Near the fixed end of a cantilever box beam, a cheek plate stands beside each web to stiffen the root, and a cross plate must join the two at the cheek's front edge. With the beam's centre as datum, the web's outer face is at 171.45 mm and the cheek's inner face at 311 mm; the cheek's front edge runs from 100 mm below centre to 70 mm above, a 12.7 mm shelf meets the cross plate from behind at 55 mm above, and a running strip on the web fills everything lower than 190 mm below centre. Each side passes up to 48 kN of vertical shear, half of the beam's whole load, in a salt atmosphere; 24 pieces a year.

The gap between web and cheek sets the width at 139.55 mm; height and thickness are mine. The plate starts level with the cheek's lower corner, 100 mm below centre, which keeps it 90 mm clear of the running strip. It rises to 165 mm above centre, past both the cheek's edge and the shelf, and gives 265 mm of weld on the web.

At 19.05 mm thick the shear is 48 kN / (265 x 19.05) = 9.5 MPa. Treated as a bracket from the web, it bends with 48 kN x 140 mm = 6.7 kN·m, or about 30 MPa. That leaves room for the share of the beam's bending that the cheek also draws through it, which I can't read off by hand. S355, laser-cut as a plain rectangle, is enough.

What the plate misses is a way out for water. It closes the front of the shelf, whose top is at 61 mm, and the cheek's edge beside it is at 70 mm, so almost 9 mm of salt water can stand there. So I ask the shelf's designer for a 20 mm drain hole through the shelf, midway between web and cheek and 40 mm behind this plate, cut before the root is welded. A hole through this plate at the shelf's top would break into the weld between the two, so the plate stays whole.

The model, in CadQuery:

```python
"""Root saddle, drawn lying flat: x runs outward from the beam's centre, y is the height above it, and z the plate's thickness."""

import cadquery as cq

T19 = 19.05
FLANGE_W = 342.9
WEB_OUT = FLANGE_W / 2
CHEEK_IN = 311
SADDLE_Z = (-100, 165)

thickness = T19

result = (
    cq.Workplane("XY", origin=(WEB_OUT, SADDLE_Z[0], -thickness / 2))
    .rect(CHEEK_IN - WEB_OUT, SADDLE_Z[1] - SADDLE_Z[0], centered=False)
    .extrude(thickness)
)
```
